Three equal wire loops round the top of a cable form the video aerial of a racing quadcopter. This is one of them, and 300 a year are needed.

- Frequency 5.8 GHz. The wire of each loop must be one wavelength long, 52 mm along its centreline.
- The origin is the point on the cable's axis where its outer conductor ends. The loop is flat, and x points away from the cable in its plane.
- One end is soldered to the outer conductor, 3.6 mm across, with the wire's centre at (1.0, -2.9).
- The other is soldered to the inner conductor, 0.9 mm across, with the wire's centre at (-0.1, 1.9).
- The loops stand 120° apart and tilted, and must not touch each other away from the joints.
- It must keep its shape in flight and in knocks of 30 times gravity, with no support but its two ends.

The loop has to conduct, solder well and hold its own shape, so I bend it from 1.3 mm copper wire. It weighs about 0.6 g. At 30 g that is 0.2 N, which bends a leg by about 2 N mm, or 9 MPa.

The shape is two straight legs joined by an arc. The arc has a 15 mm radius and turns through 90°, which gives 23.6 mm. Two tight bends of 1.5 mm radius and 89° add 4.7 mm. The legs make up the rest, so the total is 51.9 mm.

The legs differ, 11.1 and 12.6 mm. The short one stops at the thick outer conductor, and the long one goes on to the thin core. Equal legs would leave one joint with a gap to fill with solder.

All bends lie in one plane and turn the same way, so a simple wire bender makes every loop alike. That matters, because unequal loops spoil the circular polarisation.

The model, in FreeCAD:

```python
"""Antenna lobe."""

import math

import FreeCAD as App
import Part
from FreeCAD import Vector

WIRE_D, LOBE_LEGS, LOBE_REACH = 1.3, (11.1, 12.6), 15.5  # each lobe is 52 of wire, one wave at 5.8 GHz
LOBE_KNEE, LOBE_KNEE_R, LOBE_ARC, LOBE_ARC_R = 89, 1.5, 90, 15


def polar(centre, radius, angle):
    """The point at a radius and an angle in degrees about a centre, in xy."""
    a = math.radians(angle)
    return centre + Vector(radius * math.cos(a), radius * math.sin(a), 0)


def arc(centre, radius, start, end):
    """An arc in xy between two angles in degrees."""
    points = [polar(centre, radius, a) for a in (start, (start + end) / 2, end)]
    return Part.Arc(*points).toShape()


def lobe_path():
    """A leg, an arc and a leg, flat in xy; the arc's crown lies on the x axis."""
    half = LOBE_ARC / 2
    turn = half + LOBE_KNEE
    crown = Vector(LOBE_REACH - LOBE_ARC_R, 0, 0)
    knees = [polar(crown, LOBE_ARC_R - LOBE_KNEE_R, a) for a in (-half, half)]
    corners = [polar(knees[0], LOBE_KNEE_R, -turn), polar(knees[1], LOBE_KNEE_R, turn)]
    start = polar(corners[0], LOBE_LEGS[0], -turn - 90)
    end = polar(corners[1], LOBE_LEGS[1], turn + 90)
    return Part.Wire([
        Part.LineSegment(start, corners[0]).toShape(),
        arc(knees[0], LOBE_KNEE_R, -turn, -half),
        arc(crown, LOBE_ARC_R, -half, half),
        arc(knees[1], LOBE_KNEE_R, half, turn),
        Part.LineSegment(corners[1], end).toShape(),
    ])


path = lobe_path()
leg = path.OrderedEdges[0]
start, corner = leg.valueAt(leg.FirstParameter), leg.valueAt(leg.LastParameter)
profile = Part.Wire(Part.makeCircle(WIRE_D / 2, start, corner - start))
lobe = path.makePipeShell([profile], True, False)

result = lobe
Part.show(result)
```
